- Supports the tube that holds a laser marker's optics and head, beside the column that it climbs.
- Datum: the tube's centre line and front end; y to the rear.
- Tube, above: 110 wide, 380 long, flat underneath, with M5 threads at x = ±36, y = 250 and 355. Tube and head must be adjustable by some millimetres along y.
- Carrier plate, below: its 12 mm edge lies under y = 328, with M6 threads at x = 41.4 and 66.4.
- Gusset, below: its edge lies under x = 66.4, with M6 threads at y = 235 and 295.
- The column's side is at x = 83.4.
- Load: the head, 60 N at y = −87, and the tube with its optics, 80 N at y = 190.
- Number: 150 a year. Dry, dusty workshop.

The head hangs far ahead of its support. About the shelf's front edge at y = 215, the load makes 60 × 302 + 80 × 25 = 20 N m. The rear tube screws, 140 mm behind that edge, hold it with about 70 N each. That is mild, so a plain 12 mm plate of 6061 will do, milled in one set-up.

It runs from y = 215 to 380, the tube's rear end, and so gives the tube 165 mm to lie on. Its left edge is flush with the tube. The right edge reaches x = 77.4, past the gusset's screws and 6 mm short of the column.

Four slots, 5.5 wide, let the tube move 7 mm either way before its screws are tightened from below.

The M6 screws into plate and gusset go in from above. One lies under the tube, so all four heads are sunk 6.5 mm and the tube lies flat.

The part in OpenSCAD (millimetres):

```openscad
// Shelf. Across and along, it is measured like the tube that lies on it; heights count from the shelf's own underside.

$fn = 96;
eps = 0.01;

CLEAR_5 = 5.5;
CLEAR_6 = 6.6;
COUNTERBORE_6 = 11;
SINK_6 = 6.5;
BLOCK_H = 28;
SEAT_DEEP = 2;
PLATE_T = 12;
COLUMN_X = -50;
COLUMN_Y = 785;
COLUMN_W = 160;
HALF = COLUMN_W / 2;
CARRIAGE_Y = COLUMN_Y - HALF + SEAT_DEEP - BLOCK_H;
CARRIAGE_LEFT = -86;
SHELF_Y = [560, 725];
GUSSET_X = -97;
SHELF_WING_X = [GUSSET_X, -122];
SHELF_GUSSET_Y = [580, 640];
LENS_X = -200;
MIRROR_GAP = 13.4;
TUBE_X = LENS_X - MIRROR_GAP;
TUBE_Y = 345;
TUBE_W = 110;
TUBE_SHELF_SCREWS = grid([-36, 36], [250, 355]);
SHELF_SCREWS = shifted(
    concat(
        grid(SHELF_WING_X, [CARRIAGE_Y - PLATE_T / 2]),
        grid([GUSSET_X], SHELF_GUSSET_Y)
    ),
    COLUMN_X - TUBE_X, -TUBE_Y
);

function grid(us, vs) = [for (u = us, v = vs) [u, v]];

function shifted(points, u, v) = [for (p = points) p + [u, v]];

module drill(spots, d, depth) {
    for (p = spots)
        translate([p[0], p[1], PLATE_T - depth])
            cylinder(d = d, h = depth + eps);
}

module patch(us, vs, radius) {
    translate([us[0] + radius, vs[0] + radius])
        offset(r = radius)
            square([us[1] - us[0] - 2 * radius, vs[1] - vs[0] - 2 * radius]);
}

module slot(length, d) {
    hull()
        for (y = [-length / 2, length / 2])
            translate([0, y])
                circle(d = d);
}

difference() {
    linear_extrude(height = PLATE_T)
        difference() {
            patch([-TUBE_W / 2, COLUMN_X + CARRIAGE_LEFT - TUBE_X], [for (y = SHELF_Y) y - TUBE_Y], 3);
            for (p = TUBE_SHELF_SCREWS)
                translate(p)
                    slot(14, CLEAR_5);
        }
    drill(SHELF_SCREWS, CLEAR_6, PLATE_T + eps);
    drill(SHELF_SCREWS, COUNTERBORE_6, SINK_6);
}
```
